The skirt over a robot's track hangs from its top edge and would flap at the middle. We want a spacer that ties it to the inner rail, through the loop of the track. There are two per robot, 600 a year.

The rail's outer face is the datum. An M10 nut sits behind it in a 14 mm hole, thread from 3 to 11.5 mm deep. The skirt's inner face is at 106.5 mm; it is 2.5 mm thick, with a 9 mm hole for an M8 bolt from outside. The track's guide rib passes 13 mm above the axis, and the track rollers stay 35 mm below it.

The spacer goes in before the skirt, from the open side. It must not turn loose when the skirt's bolt is undone. Take 250 N along it, in or out, as when someone shoves or lifts the robot by its skirt. Wet and gritty.

A plain bar would do for 250 N, so the question is how to grip it. Hexagon bar gives a spanner hold along the whole length, and only the ends need turning.

I use 17 mm bar in 6061-T6, anodised. Its corners reach 9.8 mm from the axis, so at any angle it clears the guide rib by 3 mm. The flats still overlap the rail's 14 mm hole by 1.5 mm all round, which gives the stay a shoulder to tighten against.

The body is 106.5 mm long, the exact gap, so the skirt is clamped flat. One end has an M10 stud, 14 mm long, for the rail's nut. The other is tapped M8, 20 deep, which gives the bolt a long thread in aluminium. The stud's larger size alone won't keep it in the rail. Undoing the M8 bolt turns the stud the loosening way too, and in wet grit the bolt can stick along up to 20 mm of thread, where the stud has only 8.5 mm in its nut. So the stud goes in with strong threadlocker at 15 N m, which pulls it to about 130 MPa, half the yield of 6061-T6. The bolt gets weak threadlocker and 10 N m, so that it lets go first.

CAD program (CadQuery, mm):

```python
"""Stay. Hexagon bar, screwed into the rail from outside."""

import math

import cadquery as cq

PORT_DEPTH = 20
DECK_T = 2.5
DECK_X = 350
SKIRT_IN = DECK_X - DECK_T
RAIL_X = 241
STAY_HEX = 17
STUD_D = 10
STUD_L = 14
LEAD = 0.5
PITCH = {3: 0.5, 4: 0.7, 5: 0.8, 6: 1, 8: 1.25, 10: 1.5}


def tapped(z, d, depth):
    """Blind thread going down from z, drilled three pitches deeper and ending in the drill's point."""
    pitch = PITCH[d]
    drill = round((d - pitch) * 20) / 20
    bottom = z - depth - 3 * pitch
    return (
        cq.Workplane("XZ")
        .polyline([
            (0, z),
            (d / 2, z),
            (d / 2, z - depth),
            (drill / 2, z - depth),
            (drill / 2, bottom),
            (0, bottom - 0.3 * drill),
        ])
        .close()
        .revolve(360, (0, 0), (0, 1))
    )


length = SKIRT_IN - RAIL_X
stud = cq.Workplane("XY").circle(STUD_D / 2).extrude(-STUD_L).faces("<Z").chamfer(LEAD)
stay = (
    cq.Workplane("XY")
    .polygon(6, STAY_HEX / math.cos(math.pi / 6))
    .extrude(length)
    .union(stud)
    .cut(tapped(length, 8, PORT_DEPTH))
)

result = stay
```
